- Turns the building direction from upward to sideways at the hip of a toy robot made of bricks.
- Datum: centre of its underside; x along its length, y outward, z up.
- It sits on two studs at x ±4 mm, 4.8 mm across and 1.7 mm high. Two sockets of the next layer sit on it at z 3.2 mm.
- The brick below has its outer face at y 3.9 mm and reaches down to z -9.6 mm.
- Hip parts press on from outside against the plane y 5.6 mm. Their four sockets, 4.77 mm wide, lie at x ±4 mm and z -0.8 and -8.8 mm.
- Load: 20 N downward at the hip ball, at y 7.2, z -16.8 mm and 4 mm to one side in x, when a leg is pulled off.
- A third one only caps an arm.
- Fits to ±0.01 mm; 300,000 a year.

Between the brick and the hip parts there are 1.7 mm, so the side studs need a thin flange. I make it 1.6 mm thick and hang it from the outer edge of a 1 x 2 plate. A pull on the leg then presses the plate down onto its brick.

The pull acts 7.2 - 4.8 = 2.4 mm outside the flange's middle. The bending moment is 20 x 2.4 = 48 N mm. The root section has 15.8 x 1.6² / 6 = 6.7 mm³, so the stress is about 7 MPa. The pull itself and its 4 mm offset in x add about 2 MPa, which is still low for ABS.

The flange is 15.8 mm wide, ends at z -12.7 mm and carries four studs. Its inner face leans outward by 0.6 degrees, so that the mould can draw. Studs point in two directions, so the tool needs a side core for the flange. The lower corners have a 1 mm radius. The gate is in a pit on an upper stud.

The model, in CadQuery:

```python
"""Bracket."""

import math
import cadquery as cq

PITCH = 8.0
PLATE = 3.2
PLAY = 0.1  # off each outer side
STUD = 4.8
GRIP = 0.03  # by which a socket is smaller than its stud: a 1 x 2 plate parts at 16 N, a 2 x 4 at about 35 N
SOCKET = STUD - GRIP  # the circle that the walls leave for a stud
STUD_HIGH = 1.7
STUD_LEAD = 0.3
WALL = (PITCH - SOCKET) / 2 - PLAY
ROOF = 1.1
ROOM = PLATE - ROOF
PIN = PITCH - SOCKET
PIN_BORE = 1.3
DIMPLE, DIMPLE_END, DIMPLE_DEEP = 3.0, 2.6, 1.5  # under each upper stud, against sink marks; the flange's studs are solid
EDGE = 0.15
DRAFT = 0.6  # degrees, on walls higher than a plate
LEAN = math.tan(math.radians(DRAFT))
PIT, PIT_DEEP = 2.2, 0.3
FLANGE, FLANGE_CORNER = PLATE / 2, 1.0


def span(studs):
    """Outside length of a piece that covers so many studs."""
    return studs * PITCH - 2 * PLAY


def studs(plane, nx, ny):
    """A grid of studs that stand on a plane, around its origin."""
    stud = (
        cq.Workplane()
        .circle(STUD / 2)
        .extrude(STUD_HIGH)
        .faces(">Z")
        .edges()
        .chamfer(STUD_LEAD)
        .val()
    )
    return cq.Workplane(plane).rarray(PITCH, PITCH, nx, ny).eachpoint(lambda at: stud.moved(at), True)


def block():
    """A plain 1 x 2 plate: length along x, origin in the middle of its underside."""
    pit = cq.Workplane(origin=(-PITCH / 2, 0, PLATE + STUD_HIGH)).circle(PIT / 2).extrude(-PIT_DEEP)
    room = cq.Workplane().rect(span(2) - 2 * WALL, span(1) - 2 * WALL).circle(PIN / 2).extrude(ROOM)
    bore = cq.Workplane().circle(PIN_BORE / 2).extrude(ROOM)
    dimple = cq.Solid.makeCone(DIMPLE / 2, DIMPLE_END / 2, DIMPLE_DEEP)
    dimples = (
        cq.Workplane(origin=(0, 0, ROOM))
        .rarray(PITCH, PITCH, 2, 1)
        .eachpoint(lambda at: dimple.moved(at), True)
    )
    return (
        cq.Workplane()
        .box(span(2), span(1), PLATE, centered=(True, True, False))
        .edges()
        .chamfer(EDGE)
        .union(studs(cq.Plane(origin=(0, 0, PLATE)), 2, 1))
        .cut(pit)
        .cut(room)
        .cut(bore)
        .cut(dimples)
    )


def bracket():
    """A 1 x 2 plate with a flange of 2 x 2 studs on its +y side, which runs down."""
    face, high = PITCH / 2 + FLANGE, 2 * PITCH - PLAY
    flange = (
        cq.Workplane("YZ")
        .polyline([
            (face - FLANGE, PLATE),
            (face, PLATE),
            (face, PLATE - high),
            (face - FLANGE + high * LEAN, PLATE - high),
        ])
        .close()
        .extrude(span(2) / 2, both=True)
        .edges("|Y and <Z")
        .fillet(FLANGE_CORNER)
    )
    joint = cq.Workplane(origin=(0, PITCH / 2, 0)).box(span(2), WALL / 2, PLATE, centered=(True, True, False))
    front = cq.Plane(origin=(0, face, PLATE - PITCH), xDir=(1, 0, 0), normal=(0, 1, 0))
    return block().union(flange).union(joint).union(studs(front, 2, 2))


result = bracket()
```
